- Job: holds the fixed pivot pin of a rocker in the frame of a six-wheeled warehouse robot.
- Datum: the outer face of the frame plate, on the pin's axis. The plate is mild steel, 8 mm thick.
- Pin: 30 mm in diameter, stepping down to an M16 shank. A nut on the inner side is tightened to 120 N m and draws the pin's shoulder home.
- Rocker: its mid-plane lies 24.5 mm outside the datum. The flange of its bush, 42 mm across, runs 1 mm outside the datum and needs a face to run against.
- Load: up to 8 kN across the pin at the rocker's mid-plane, varying with the floor.
- The pin must come out for service.
- Three per robot, 900 a year.

An 8 mm plate cannot hold a pin that is loaded 24.5 mm out, so the boss gives it depth. It is turned from S235 bar, which welds readily to the frame.

A 46 mm spigot passes through the plate and stands 1 mm proud, as the running face for the bush flange. Behind the plate a 58 mm collar, 24 mm long, seats against it and takes the weld.

The 30 mm bore is 23 mm deep, so the pin's full diameter takes the bending and not its threaded shank. With the load 35 mm from the middle of the bore, the pressure at its mouth is about 120 MPa even if the clamping is ignored.

The bore ends on a floor 10 mm thick with a 17 mm hole. At 120 N m the nut pulls about 37 kN, which puts some 95 MPa on the 400 mm² of shoulder. Undoing the nut frees the pin.

CAD program (build123d, mm):

```python
"""Pivot boss."""

from build123d import *

LEAD_IN = 0.5
THICK = 8
PIVOT_D = 30
SHANK_D = 16
BOSS_D = 46
PIVOT_COLLAR_D = 58
BOSS_BACK = -32
BOSS_FLOOR = -22
BOSS_NOSE = 1


def outline(*points, mode=Mode.ADD):
    """A polygon through the points, counter-clockwise, for the sketch that is being drawn."""
    area = sum(a[0] * b[1] - b[0] * a[1] for a, b in zip(points, points[1:] + points[:1]))
    return Polygon(*(points if area > 0 else points[::-1]), align=None, mode=mode)


def half_section(outside, inside=None):
    """The section of a turned piece from (radius, z) lists, both from the top down."""
    with BuildSketch(Plane.XZ) as half:
        outline(*outside, *(inside or [(0, outside[0][1]), (0, outside[-1][1])])[::-1])
    return half.sketch


def rod(d, top, bottom, c=LEAD_IN):
    return [(d / 2 - c, top), (d / 2, top - c), (d / 2, bottom + c), (d / 2 - c, bottom)]


def bore(d, top, bottom, c=LEAD_IN):
    return [(d / 2 + c, top), (d / 2, top - c), (d / 2, bottom + c), (d / 2 + c, bottom)]


BOSS_OUT = [*rod(BOSS_D, BOSS_NOSE, 0, 1)[:2], (BOSS_D / 2, -THICK), (PIVOT_COLLAR_D / 2, -THICK), *rod(PIVOT_COLLAR_D, 0, BOSS_BACK, 1)[2:]]
BOSS_IN = [*bore(PIVOT_D, BOSS_NOSE, 0)[:2], (PIVOT_D / 2, BOSS_FLOOR), *bore(SHANK_D + 1, BOSS_FLOOR, BOSS_BACK)]

with BuildPart() as pivot_boss:
    revolve(half_section(BOSS_OUT, BOSS_IN), Axis.Z)

result = pivot_boss.part
```
